A small socket for the service computer's lead sits in the side of a prosthetic elbow. It needs a cover that the clinic pulls out by hand and pushes back, many times over.
- The housing has an oval recess for it, 24.6 x 12.6 mm and 0.8 mm deep.
- In the middle of the recess is a 7.2 mm hole with a lead-in. A groove of 8.3 mm diameter runs round the hole, from 1.3 to 2.3 mm below the recess floor.
- The electrical socket's face lies 2.2 mm below that floor.
- When the arm is straight, the edge of the forearm's shell reaches about 0.5 mm over the recess at its lower rear, 1.5 mm above the housing's side.
- It must keep out rain and sweat, hold by itself, and not catch on clothing.
- 0 to 44 °C, daylight. We need 150 a year.

It has to seal, snap and flex in one piece, so it is rubber. EPDM stands daylight and sweat, and a small compression mould suits such a simple shape.

The foot is an oval of 24 x 12 mm, with 0.3 mm of play all round in the recess and flush with the housing's side. The head on it is an oval of 22 x 11 mm. It stands 2.2 mm proud, which gives a fingernail an edge, and the edge is rounded to 1.4 mm so that sleeves slide over it. The top has a shallow dish with a small pip.

The head is smaller than the foot because of the forearm's shell. When the arm is straight, the shell's edge would reach almost 0.3 mm over a head of 24 x 12 mm, and at that height the rounding gives back only 0.2 mm. A head of 22 x 11 mm leaves about 0.6 mm. Without the foot it could turn by almost 10° in the recess and touch the shell again. The foot lies 1.5 mm below the shell's edge and lets the cap turn by only 3°, which still leaves 0.3 mm.

The stem is 7.6 mm in a 7.2 mm hole, a squeeze of 0.4 mm. A moulded rubber stem can come out about 0.2 mm smaller. A stem of 7.3 mm would then be loose and let water in; this one keeps at least 0.2 mm of squeeze in a hole true to size. An 8 mm bead snaps into the groove, and below it the stem tapers to 6.8 mm to find the hole. It ends 2.2 mm down, just at the socket's face.

CAD program (CadQuery, mm):

```python
"""Oval button. It caps the socket for the computer lead."""

import cadquery as cq

CAP_SIZE = (24, 12)    # the foot, which fits the housing's recess
HEAD_SIZE = (22, 11)   # clears the forearm's shell


def oval(size, low, high):
    return (
        cq.Workplane("XY", origin=(0, 0, low))
        .ellipse(size[0] / 2, size[1] / 2)
        .extrude(high - low)
    )


cap = oval(HEAD_SIZE, 0, 3).faces(">Z").edges().fillet(1.4)
cap = cap.union(oval(CAP_SIZE, 0, 0.8))   # it keeps the head from turning

peg = (
    cq.Workplane("XZ")
    .polyline([(0, 0), (3.8, 0), (3.8, -1.3), (4, -1.3), (4, -1.6), (3.4, -2.2), (0, -2.2)])
    .close()
    .revolve(360, (0, 0, 0), (0, 1, 0))
)

dish = (
    cq.Workplane("XY", origin=(0, 0, 2.2))
    .ellipse(*[(s - 6) / 2 for s in HEAD_SIZE])
    .workplane(offset=0.8)
    .ellipse(*[(s - 3.2) / 2 for s in HEAD_SIZE])
    .loft()
)

knob_profile = (
    cq.Sketch()
    .polygon([(0, 2.1), (2, 2.1), (1.2, 2.8), (0, 2.8), (0, 2.1)])
    .vertices(">Y exc <X")
    .fillet(1)
)
knob = cq.Workplane("XZ").placeSketch(knob_profile).revolve(360, (0, 0, 0), (0, 1, 0))

result = cap.union(peg).cut(dish).union(knob)
```
